Job: the cross member that links both sides of a pallet truck's lift. It turns through 47° on a fixed 35 mm shaft, for 500,000 full lifts.

From the truck's centre line, measured along the shaft:
- Levers, 16 thick, are fixed on it at ±183.
- Cranks, 25 thick, are fixed on it at ±260.
- The cheeks that hold the shaft have their inner faces at ±290.

Between crank and lever it carries up to 1.26 kN·m of torsion. Bending reaches 1.1 kN·m at the levers. Each end bears 29 kN on a lined flanged bush: 35 bore, 39 outside, 26 long overall, with a flange 47 across and 2 thick against the tube's end. The bush allows 140 MPa at its edge. Shims of 1 mm take up end play. A steel rib passes 52 mm above the axis, a steel wall stands 40 mm behind it, and at full lift the lift cylinder comes within 33 mm in front of it. Both bushes must be in line once everything is fixed on. 300 a year.

One length of seamless S355 tube, 57 outside and 37 inside, does the whole job with no joint across it. It is sawn to 572, which leaves 4 mm a side between the cheeks for flange, shim and play.

The bore clears the shaft by 1 mm all round, provided that the tube is bought cold-drawn, with its bore held to ±0.3 mm. The wall of hot-finished tube may be 12.5% over, which is 1.25 mm and would close that gap. The outside is large enough for the 47 mm flange to bear on the tube's end, and passes the lift cylinder with 4.5 mm to spare. In bending, 1.1 kN·m over 14,950 mm³ is 74 MPa. In torsion, 1.26 kN·m over 29,900 mm³ is 42 MPa.

Levers and cranks are welded on. That heat would distort finished seats, and the cranks sit partly over them. So the seats, 39 across and 26 deep, are bored and honed in line after welding, with a 2 mm chamfer at the mouth to lead the bush in. Flange and chamfer take 2 mm each, so the seat backs 22 mm of each bush, which then sees 29,000 / (35 × 22) = 38 MPa on average. The edge pressure depends on how well the seats line up, and is to be tested.

The model, in CadQuery:

```python
"""Rocker tube."""

import cadquery as cq

ROCKER_SHAFT_D = 35
BUSH_OD = {16: 18, 20: 23, 35: 39}  # ISO 3547 wrapped bushes
ROCKER_D = 57
ROCKER_BORE = 37
ROCKER_L = 572
ROCKER_SEAT = 26
ROCKER_FLANGE_T = (BUSH_OD[ROCKER_SHAFT_D] - ROCKER_SHAFT_D) / 2

half, seat = ROCKER_L / 2, BUSH_OD[ROCKER_SHAFT_D] / 2

profile = [
    (ROCKER_D / 2, half),
    (seat + ROCKER_FLANGE_T, half),
    (seat, half - ROCKER_FLANGE_T),
    (seat, half - ROCKER_SEAT),
    (ROCKER_BORE / 2, half - ROCKER_SEAT),
]

result = (
    cq.Workplane("XZ")
    .polyline(profile + [(r, -z) for r, z in reversed(profile)])
    .close()
    .revolve(360, (0, 0, 0), (0, 1, 0))
)
```
